This part closes one end of a pipe that keeps batteries dry at 10 m (0.1 MPa). Ten are needed a year.

Datum: the pipe's end face, inboard negative.

- Pipe mouth: 58.5 mm bore to -7.5, a ramp to 57.4 at -9.5, then 57.4 to -23.
- Two countersunk M3 holes through the pipe at -5.5, 155° apart.
- Outside, a streamlined cap covers it: outer radius 31.5 at 0, 26.3 at 20, 20.7 at 30, 14.5 at 38, tip at 46. The cap needs some 1.5 mm of wall, is glued on, and has a radial M3 screw at 8.5.
- Inside, an equipment tray ends at -22.3 with a 45° cone, 48 to 44 mm diameter. Its 5.2 mm peg stands 10 mm further out, 22 mm off the axis, 108° from the first screw and 47° from the second.
- Cable loops need a space 40 mm deep.
- Inside pressure can reach 0.035 MPa.

A leak here floods the batteries, so I allow no hole through the part and turn it from solid ABS bar: printed layers could weep and would roughen the seal grooves.

Two grooves with a 53.5 mm root hold O-rings of 2.5 mm cord. In the 57.4 mm bore they have 1.95 mm, a squeeze of 22 %. On the root they measure 58.5 mm, so they pass the screw holes unsqueezed. The spigot is 57.2 mm, 0.1 clear a side.

The inside is a 44 mm hollow that opens inboard and runs 60 mm deep into the dome. It houses the cable loops, and its air adds lift behind the seals. The crown is 4 mm thick. A chamfer at the mouth seats the tray's cone.

Brass inserts in a 58.3 mm collar, outboard of the seals, take the two screws. They hold 0.035 × 2,588 mm² = 91 N. A shallow groove at 8.5 mm takes the cap's screw.

The 6 mm keyway for the peg leaves 1.75 mm under the O-rings, the thinnest place beneath a seal.

The model, in build123d:

```python
"""End plug. The pressure closure: a cup of solid plastic, with no hole through it."""

import math
from build123d import *

CAP_PIN_Z = 8.5
PLUG_D, PLUG_L, PLUG_HOLLOW, PLUG_LEAD = 57.2, 22, 44, 2  # the hollow opens inboard, so that its air lies behind the O-rings
COLLAR_D, COLLAR_L = 58.3, 7.4
BOSS_D, BOSS_L, PIN_GROOVE_D, PIN_GROOVE_W = 53, 13.5, 51, 3.4
DOME = [(BOSS_D / 2, BOSS_L), (24.1, 20), (18.4, 30), (11.9, 38), (7.5, 42)]  # the plug fills the cap
DOME_INSIDE = [(PLUG_HOLLOW / 2, 19), (16, 29.5), (9, 38)]
GROOVE_D, GROOVE_W, GROOVES = 53.5, 3.3, (-11.5, -17)  # for greased O-rings 53 x 2.5, ISO 3601, squeezed 22 %
LOCK_Z = -5.5
LOCK_TURN = 155
LOCK_DEPTH = 4.3
KEY_ANGLE, KEYWAY_D, KEYWAY_L = 47, 6, 11  # takes the tray's peg; the angle runs from the second screw's hole back toward the first
INSERT_D = 4
LOW = (Align.CENTER, Align.CENTER, Align.MIN)


def outline(points, plane=Plane.XZ):
    """A closed outline of straight lines."""
    with BuildSketch(plane) as sketch:
        with BuildLine():
            Polyline(*points, close=True)
        make_face()
    return sketch.sketch


def rod(start, way, d, length, mode=Mode.ADD):
    """A cylinder from a point along a direction."""
    with Locations(Plane(start, z_dir=way)):
        Cylinder(d / 2, length, align=LOW, mode=mode)


def bore(start, way, d, depth, point=False):
    """A hole from a point along a direction; a blind drilled one ends in the drill's point."""
    rod(start, way, d, depth, Mode.SUBTRACT)
    if point:
        with Locations(Plane(Vector(start) + Vector(way).normalized() * depth, z_dir=way)):
            Cone(d / 2, 0, 0.3 * d, align=LOW, mode=Mode.SUBTRACT)


def radial(angle):
    """A direction square to z."""
    return Vector(math.cos(math.radians(angle)), math.sin(math.radians(angle)), 0)


KEY_WAY = radial(LOCK_TURN - KEY_ANGLE)
LOCK_WAYS = [radial(0), radial(LOCK_TURN)]

r, boss, hollow, root = PLUG_D / 2, BOSS_D / 2, PLUG_HOLLOW / 2, GROOVE_D / 2

def groove(z, width, outside, floor):
    return [(outside, z - width / 2), (floor, z - width / 2), (floor, z + width / 2), (outside, z + width / 2)]

seals = [p for z in reversed(GROOVES) for p in groove(z, GROOVE_W, r, root)]
with BuildPart() as plug:
    revolve(outline([(hollow, PLUG_LEAD - PLUG_L), (hollow + PLUG_LEAD, -PLUG_L), (r - 0.6, -PLUG_L), (r, 1.5 - PLUG_L), *seals, (r, -COLLAR_L - 1.2), (COLLAR_D / 2, -COLLAR_L), (COLLAR_D / 2, 0),
                     (boss, 0), *groove(CAP_PIN_Z, PIN_GROOVE_W, boss, PIN_GROOVE_D / 2), *DOME, (0, DOME[-1][1]), (0, DOME_INSIDE[-1][1]), *reversed(DOME_INSIDE)]), Axis.Z)
    for way in LOCK_WAYS:
        bore(way * COLLAR_D / 2 + (0, 0, LOCK_Z), -way, INSERT_D, LOCK_DEPTH, point=True)
    with BuildSketch(Plane((0, 0, -PLUG_L), x_dir=KEY_WAY, z_dir=(0, 0, 1))):
        SlotCenterPoint((hollow / 2, 0), (hollow, 0), KEYWAY_D)
    extrude(amount=KEYWAY_L, mode=Mode.SUBTRACT)

result = plug.part
```
